In the drive gearbox of a robot vacuum cleaner, this gear takes the motor's motion and hands it on, slower, to the next gear. It turns on a fixed 2 mm steel pin between two thrust faces, 9.3 mm apart. Heights count from the lower one. The motor's brass pinion has 11 teeth of module 0.5, 20° pressure angle and +0.35 profile shift; its axis is 9 mm away and its teeth reach from 0 to 4.5 mm. The next gear's wheel has 33 teeth of module 0.5 with −0.35 shift, 11.5 mm away, from 5.1 to 9.1 mm. The motor runs at 4,900 rpm and gives 3 mN m, with 10 mN m in short peaks. The case is closed and greased. At two per robot, 200,000 are needed a year.

Both centre distances fix the teeth. With equal and opposite shifts they stay standard: 9 mm asks for 36 teeth in all, so 25 here, and 11.5 mm asks for 46, so 13. The 25-tooth wheel has −0.35 shift. The 13-tooth pinion has +0.35, which also keeps its few teeth from being undercut.

I mould wheel and pinion as one piece in acetal, which runs quietly on brass and steel. In a peak the pinion's teeth see 23 mN m at 3.25 mm, or 7 N; on a 4 mm face that is about 12 MPa, well within acetal's reach.

The wheel is 4 mm wide and the pinion 5 mm, so the gear is 9 mm long and has 0.3 mm of end play. The 2.1 mm bore leaves 0.1 mm on the pin. A ring-shaped recess, 2 mm deep, cores out the wheel's lower face, so that it cools evenly and stays round.

The model, in CadQuery:

```python
"""First wheel gear."""

import math
import cadquery as cq

GEAR_BORE = 2.1
PRESSURE_ANGLE, SHIFT, BACKLASH = 20, 0.35, 0.05  # pinions are shifted out, wheels in
WHEEL_TRAIN = [(11, 25, 0.5), (13, 33, 0.5), (12, 33, 0.6), (12, 42, 0.6)]  # pinion, wheel, module
GEAR_Z, GEAR_FACE, GEAR_WEB, GEAR_RIM = (2.6, 11.6), 4, 2, 1.4
PIN_BOSS_D = 4.4


def polar(r, degrees):
    return r * math.cos(math.radians(degrees)), r * math.sin(math.radians(degrees))


def teeth(count, module, shift, z0, z1):
    """An involute spur gear from z0 to z1, with a tooth on +x."""
    angle, pitch = math.radians(PRESSURE_ANGLE), module * count / 2
    base, tip, root = pitch * math.cos(angle), pitch + module * (1 + shift), pitch - module * (1.25 - shift)
    half = (module * (math.pi / 2 + 2 * shift * math.tan(angle)) - BACKLASH) / (2 * pitch) + math.tan(angle) - angle
    start, flank = max(base, root - 0.1), []
    for r in (start, start + 0.4 * (tip - start), tip):
        roll = math.acos(base / r)
        flank.append((r, math.degrees(half - math.tan(roll) + roll)))
    (r0, a0), (r1, a1), (r2, a2) = flank
    step = 360 / count

    gear = cq.Workplane("XY", origin=(0, 0, z0)).moveTo(*polar(root, -a0))
    for i in range(count):
        a = i * step
        gear = (
            gear.lineTo(*polar(r0, a - a0))
            .threePointArc(polar(r1, a - a1), polar(r2, a - a2))
            .lineTo(*polar(r2, a + a2))
            .threePointArc(polar(r1, a + a1), polar(r0, a + a0))
            .lineTo(*polar(root, a + a0))
            .threePointArc(polar(root, a + step / 2), polar(root, a + step - a0))
        )
    return gear.close().extrude(z1 - z0)


def gear_wheel(stage, z, hub_d):
    """The wheel of a stage, from z up, cored from below between hub and rim."""
    _, count, module = stage
    rim = module * (count / 2 - 1.25 - SHIFT) - GEAR_RIM
    top = z + GEAR_FACE - GEAR_WEB
    core = (
        cq.Workplane("XZ")
        .polyline([(hub_d / 2, z), (rim, z), (rim - 0.1, top), (hub_d / 2 + 0.1, top)])
        .close()
        .revolve(360, (0, 0, 0), (0, 1, 0))
    )
    return teeth(count, module, -SHIFT, z, z + GEAR_FACE).cut(core)


train = WHEEL_TRAIN
k = 0

count, _, module = train[k + 1]
long = GEAR_Z[1] - GEAR_Z[0]

result = (
    gear_wheel(train[k], 0, PIN_BOSS_D)
    .union(teeth(count, module, SHIFT, GEAR_FACE, long))
    .cut(cq.Workplane("XY").circle(GEAR_BORE / 2).extrude(long))
)
```
